- Carries a clamp for a user's welding lines, out from the side of a robot's turning frame.
- Frame side: a faced vertical pad with three M8 threads. Taking the corner thread as datum, the others lie 30 mm forward and 34 mm below.
- Clamp side: its centre lies 178 mm forward and 69 mm above the datum thread. Its foot is 76 × 38 mm. Two M5 screws, 60 mm apart on a line that falls forward at 49°, reach 5 mm past the foot.
- A moving cylinder passes 19 mm behind the pad's plane, so nothing may stand out at the back.
- Load: 100 N from the lines, in any direction.
- Weld spatter, indoor air.
- Quantity: 1,000 a year.

Pad and clamp foot face the same way, so a flat plate joins them without a bend. The clamp's screws reach 5 mm past its foot; in 5 mm plate they use the full thickness and end flush, clear of the cylinder behind. That sets the thickness.

The worst load is 100 N square to the plate, 163 mm from the nearest frame screw: 16 N m. The arm of the plate is about 88 mm wide, which covers the 76 mm foot. Its section modulus is 88 × 5² / 6 = 367 mm³, so the stress is 44 MPa. The clamp gives way by about 0.75 mm, which lines don't mind. Mild steel S235 is ample.

The outline is laser-cut, with its end square to the clamp. Three 9 mm holes take the M8 screws, set in a corner pattern so that they resist turning. The two M5 holes are drilled and tapped, and paint keeps rust off.

The model, in CadQuery:

```python
"""Frame plate. x is forward, y up and z out from the frame's pad, on which the back lies at z = 0. The datum thread is at x = -56, y = 356."""

import cadquery as cq

CLEARANCE = {8: 9}
PLATE = 5
CLAMP_BOLTS = 60


def pair(w):
    return [(-w / 2, 0), (w / 2, 0)]


FRAME_CLAMP = cq.Workplane("XY", origin=(122, 425, PLATE)).transformed(rotate=(0, 0, -49))
FRAME_PLATE_SCREWS = [(-56, 322), (-56, 356), (-26, 356)]
CLAMP_SCREWS = pair(CLAMP_BOLTS)
FRAME_PLATE_OUTLINE = ((-74, 372, 4), (-74, 306, 4), (-48, 306, 3), (-45, 286, 4), (30, 286, 6), (168, 404, 4), (108, 470, 4), (-4, 372, 12))

arm = cq.Workplane("XY").polyline([(u, v) for u, v, _ in FRAME_PLATE_OUTLINE]).close().extrude(PLATE)
for u, v, radius in FRAME_PLATE_OUTLINE:
    arm = arm.edges("|Z").edges(cq.selectors.NearestToPointSelector((u, v, PLATE / 2))).fillet(radius)

arm = (
    arm.copyWorkplane(cq.Workplane("XY", origin=(0, 0, PLATE)))
    .pushPoints(FRAME_PLATE_SCREWS)
    .hole(CLEARANCE[8])
    .copyWorkplane(FRAME_CLAMP)
    .pushPoints(CLAMP_SCREWS)
    .hole(5)
)

result = arm
```
